- People steer and push a cleaning robot of 406 kg, with its tank full, by this part, and a lidar of about 0.8 kg stands on it.
- Datum: the rear face of the control panel on the machine's centre line; heights from the floor.
- Two upright plates, 120 mm to each side, have seats for round bars of 32 mm at heights 1,058 and 1,283, centred 16 mm behind the panel. The lidar's bracket has the same seats, 60 mm to each side on the upper bar.
- A stop button with a 30 mm head sits in the middle at 1,058; leave a hand's room round it.
- The console in front is 432 mm wide up to about 1,100 high and narrows above. Fingers must pass outside it.
- Load: 300 N from one hand in any direction.
- Damp, often wiped down.
- 60 a year.

Both bars and the grips between them can be one tube: 32 x 2 mm S235, bent, welded to panel and plates, and powder-coated. All four bends have a 64 mm radius and lie in one plane, so the bender needs one tool and no twist between bends.

The upper bar runs right across. At each side the tube slopes outward and down, just outside the console's outline, so a hand closes round it between the bends. Then it turns in along the lower seat. The ends stop 70 mm from the middle, 55 mm from the stop button's head. An open end lets water in, which rusts the bore where the powder doesn't reach, and its cut edge faces the hand that goes for the button. So a plastic plug for 32 x 2 mm tube is pressed into each end after coating. Its head is no wider than the tube, which lies against the panel, and at most 5 mm thick; that leaves 50 mm free on each side of the button's head. Over all the handle is 525 mm wide.

The worst pull is at the widest point, 126 mm outside a plate. If one bar took all of it, 300 x 126 = 38 N m on a section modulus of 1,331 mm³ would give 28 MPa. A 2 mm wall is ample, and it welds easily to the thicker plates.

The part in OpenSCAD (millimetres):

```openscad
// Handle. y = 0 is the tube's middle plane, 16 mm behind the control panel's rear face; z is the height from the floor.

$fn = 128;

HANDLE_D = 32;
HANDLE_R = 64;
HANDLE = [[70, 1058], [272, 1058], [195, 1283]];  // [x, z]

function both_sides(corners) = [
    each corners,
    for (i = [len(corners) - 1 : -1 : 0]) [-corners[i][0], corners[i][1]]
];

HANDLE_WALL = 2;  // after coating, a plastic plug for 32 x 2 tube closes each end

function heading(a, b) = atan2(b[1] - a[1], b[0] - a[0]);

// Stations [x, z, heading] along the left-hand bend at corner p, between a and b
function bend(a, p, b, r) =
    let (
        start = heading(a, p),
        turn = (heading(p, b) - start + 360) % 360,
        setback = r * tan(turn / 2),
        centre = p + setback * [-cos(start), -sin(start)] + r * [-sin(start), cos(start)],
        steps = ceil($fn * turn / 360)
    )
    [for (i = [0 : steps])
        let (h = start + turn * i / steps)
        [centre[0] + r * sin(h), centre[1] - r * cos(h), h]];

function fillet_path(p, r) =
    let (last = len(p) - 1)
    [
        [p[0][0], p[0][1], heading(p[0], p[1])],
        for (i = [1 : last - 1]) each bend(p[i - 1], p[i], p[i + 1], r),
        [p[last][0], p[last][1], heading(p[last - 1], p[last])]
    ];

// Round tube along stations in the XZ plane
module tube(path, d, wall) {
    n = $fn;
    last = len(path) - 1;

    // each station has an outer ring of n points, then an inner one
    points = [
        for (s = path, r = [d / 2, d / 2 - wall], j = [0 : n - 1])
            let (t = 360 * j / n)
            [s[0] - r * cos(t) * sin(s[2]), r * sin(t), s[1] + r * cos(t) * cos(s[2])]
    ];

    function outer(i, j) = 2 * n * i + j % n;
    function inner(i, j) = outer(i, j) + n;

    polyhedron(
        points = points,
        faces = [
            for (i = [0 : last - 1], j = [0 : n - 1])
                [outer(i, j), outer(i, j + 1), outer(i + 1, j + 1), outer(i + 1, j)],
            for (i = [0 : last - 1], j = [0 : n - 1])
                [inner(i, j), inner(i + 1, j), inner(i + 1, j + 1), inner(i, j + 1)],
            for (j = [0 : n - 1])
                [outer(0, j + 1), outer(0, j), inner(0, j), inner(0, j + 1)],
            for (j = [0 : n - 1])
                [outer(last, j), outer(last, j + 1), inner(last, j + 1), inner(last, j)]
        ],
        convexity = 6
    );
}

module handle() {
    tube(fillet_path(both_sides(HANDLE), HANDLE_R), HANDLE_D, HANDLE_WALL);
}

handle();
```
